A round electronics pod of about 2 kg hangs between two parallel side plates on the folding mast foot of a sea vessel. Needed is the piece that holds it there.

- The side plates' inner faces are 152 mm apart. Each has two holes for M6 screws, 34 mm above and below the pod's axis, on a line 6 mm behind the pod's rear face.
- The pod is 110 mm across. Its rear face has four M5 threads on a 96 mm circle, at 45° to the vertical.
- Three cable glands stand 18 mm out of that face, all within a 72 mm circle.
- The pod must come off with its cables attached to it.
- It is washed by waves and dives to 100 m.
- Quantity: 50 a year.

The glands decide the layout: the middle must be open. A plate with a 76 mm hole lets them through and still leaves 7 mm of metal between that hole and the four 5.5 mm screw holes.

The plate fills the 152 mm between the side plates and is screwed from outside into its edges. That sets the thickness. With M6 threads on the middle line, 12 mm of plate leaves 3 mm on either side of the thread. The threads are 16 mm deep.

It is 106 mm high, slightly less than the pod, so it does not stand out above or below it. Laser cutting gives the outline and the large hole in 6061-T6; a jig then locates the screw holes and the edge threads. The piece is anodised against sea water.

CAD program (OpenSCAD, mm):

```openscad
/*
Driver plate.

It is drawn lying flat: x runs from side plate to side plate, y is up from the pod's axis, and the pod's rear face lies on z = 12.
DRIVER_Z and DRIVER_SCREWS are heights on the vessel, of the pod's axis and of the side plates' screws.
*/

$fn = 96;

CHEEK_Y = 76;
DRIVER_Z = 1929;
DRIVER_D = 110;
DRIVER_PLATE = 12;
DRIVER_SCREWS = [1895, 1963];
POD_CIRCLE = 96;
PITCH = 1;  // M6
SIDES = [1, -1];  // port, starboard
eps = 0.01;

module circle_of(diameter, count, start = 0, z = 0) {
    for (k = [0 : count - 1])
        rotate([0, 0, start + 360 * k / count])
            translate([diameter / 2, 0, z])
                children();
}

// Plain through hole down z.
module drill(d, depth) {
    translate([0, 0, -depth - eps])
        cylinder(d = d, h = depth + 1 + eps);
}

// Blind tapped hole, with the tap drill's run-on and point.
module tap(d, depth) {
    core = (d - PITCH) / 2;
    floor_z = -depth - 2.5 * PITCH;
    rotate_extrude()
        polygon([
            [0, 1], [d / 2, 1], [d / 2, -depth], [core, -depth],
            [core, floor_z], [0, floor_z - 0.6 * core]
        ]);
}

module driver_plate() {
    difference() {
        linear_extrude(DRIVER_PLATE)
            difference() {
                offset(r = 4)
                    square([2 * CHEEK_Y - 8, DRIVER_D - 4 - 8], center = true);
                circle(38, $fn = 192);
            }

        circle_of(POD_CIRCLE, 4, 45, DRIVER_PLATE)
            drill(5.5, DRIVER_PLATE);

        for (side = SIDES, z = DRIVER_SCREWS)
            translate([side * CHEEK_Y, z - DRIVER_Z, DRIVER_PLATE / 2])
                rotate([0, side * 90, 0])
                    tap(6, 16);
    }
}

driver_plate();
```
